Link a pallet robot's right fork to its linear guide, letting the fork float up and down.

- **Datum:** x = 0 at the rear guide block's centre, forward positive; z = 0 at the rail's axis.
- **Guide blocks:** at x = 0 and 78, each with M4 threads at 26 x 26 mm.
- **Fork pins:** 12 mm, at x = -42 and 120, travelling from z = -16 to +24.
- **Rope anchor:** three M4 at x = 8, 34 and 60, z = 23.5.
- **Cable arm:** two M4 at x = 141 and 153, z = 6, screwed on from the fork's side.
- **Home sensor:** looks down from z = 43.5 at x = 54; needs a steel target within 2 mm.
- **Room:** 9 mm between block faces and fork wall, including a 1.5 mm shim ring on each pin. A roller arm ends at x = -56; a wall stands at x = 197.
- **Load:** 300 N sideways at the fork's tip, 914 mm behind the rear pin.
- 200 a year.

The side load is small but its lever is long. With pins 162 mm apart, the rear one pushes with 300 x 1,076/162 = 2.0 kN across the plate. I fill the room: 7.5 mm of S355 plus the 1.5 mm shim ring makes 9.

The plate is laser-cut, then ground on both faces, because two guide blocks bolted to a bowed plate would bind. It spans x = -54 to 159 and z = -28 to 36.

Two upright slots, 12.2 mm wide, let the pins travel their full 40 mm. They leave only 5.9 mm of steel above and below. That is the weak spot, at an estimated 160 MPa still to be tested.

Block and anchor screws are countersunk on the fork's side, since the fork wall moves past 1.5 mm away. The cable arm's holes are tapped. A 10 mm wide tooth rises to z = 42, 1.5 mm under the sensor, so no separate target is needed.

The part in CadQuery (millimetres):

```python
"""Right carriage, drawn flat: the brief's x = 0, z = 0 lies here at x = 386, y = 48, and the brief's z is y here.
Here z runs through the plate, from the guide blocks' face at 0 to the fork's side at 7.5."""

import cadquery as cq

PLAY = 0.2
STOW = 30
TRAY_Z = 8
HEEL_PLATE_T = 2
SINK = TRAY_Z - HEEL_PLATE_T
AXLE_D = 12
GUIDE_Z = 48
GUIDE_HOLES = [(x, z) for x in (-13, 13) for z in (-13, 13)]
FORK_GUIDE_X = (386, 464)
GROUND_T = 7.5
CARRIAGE_T = GROUND_T
CARRIAGE_Z = (20, 84)
FORK_ANCHOR_X = 420
FORK_ANCHOR_SCREWS = (-26, 0, 26)
ANCHOR_Z = 71.5
FLAG_X = 440
FLAG_L = 10
FLAG_Z = 90
HEEL_PIN_X = (344, 506)
HEEL_PIN_Z = 42
DIP = 4
CHAIN_X = (-165, 545)
TOW_SCREW_Z = 54
BRACKET_HOLES = (6, 18)
CLEAR = {3: 3.4, 4: 4.5, 5: 5.5, 6: 6.6, 8: 9, 10: 11}
SUNK_HEAD = 2.24


def around(centre, points):
    return [(centre[0] + x, centre[1] + y) for x, y in points]


def about(middle, length):
    return middle - length / 2, middle + length / 2


def panel(xs, ys, r):
    """A rounded plate, from edge to edge."""
    return (
        cq.Workplane("XY")
        .center(sum(xs) / 2, sum(ys) / 2)
        .rect(xs[1] - xs[0], ys[1] - ys[0])
        .extrude(CARRIAGE_T)
        .edges("|Z")
        .fillet(r)
    )


slot_z = (HEEL_PIN_Z - SINK - DIP, HEEL_PIN_Z + STOW)
slot_d = AXLE_D + PLAY
screws = [p for x in FORK_GUIDE_X for p in around((x, GUIDE_Z), GUIDE_HOLES)] + [(FORK_ANCHOR_X + x, ANCHOR_Z) for x in FORK_ANCHOR_SCREWS]

plate = panel((HEEL_PIN_X[0] - 12, CHAIN_X[1]), CARRIAGE_Z, r=4).union(
    panel(about(FLAG_X, FLAG_L), (GUIDE_Z, FLAG_Z), r=1)
)

plate = (
    plate.faces(">Z")
    .workplane(origin=(0, 0, CARRIAGE_T))
    .pushPoints([(x, sum(slot_z) / 2) for x in HEEL_PIN_X])
    .slot2D(slot_z[1] - slot_z[0] + slot_d, slot_d, 90)
    .cutThruAll()
)

plate = (
    plate.faces(">Z")
    .workplane(origin=(0, 0, CARRIAGE_T))
    .pushPoints([(CHAIN_X[1] - x, TOW_SCREW_Z) for x in BRACKET_HOLES])
    .hole(4)
)

# Seats for ISO 10642 screws.
plate = (
    plate.faces(">Z")
    .workplane(origin=(0, 0, CARRIAGE_T))
    .pushPoints(screws)
    .cskHole(CLEAR[4], SUNK_HEAD * 4, 90)
)

result = plate
```
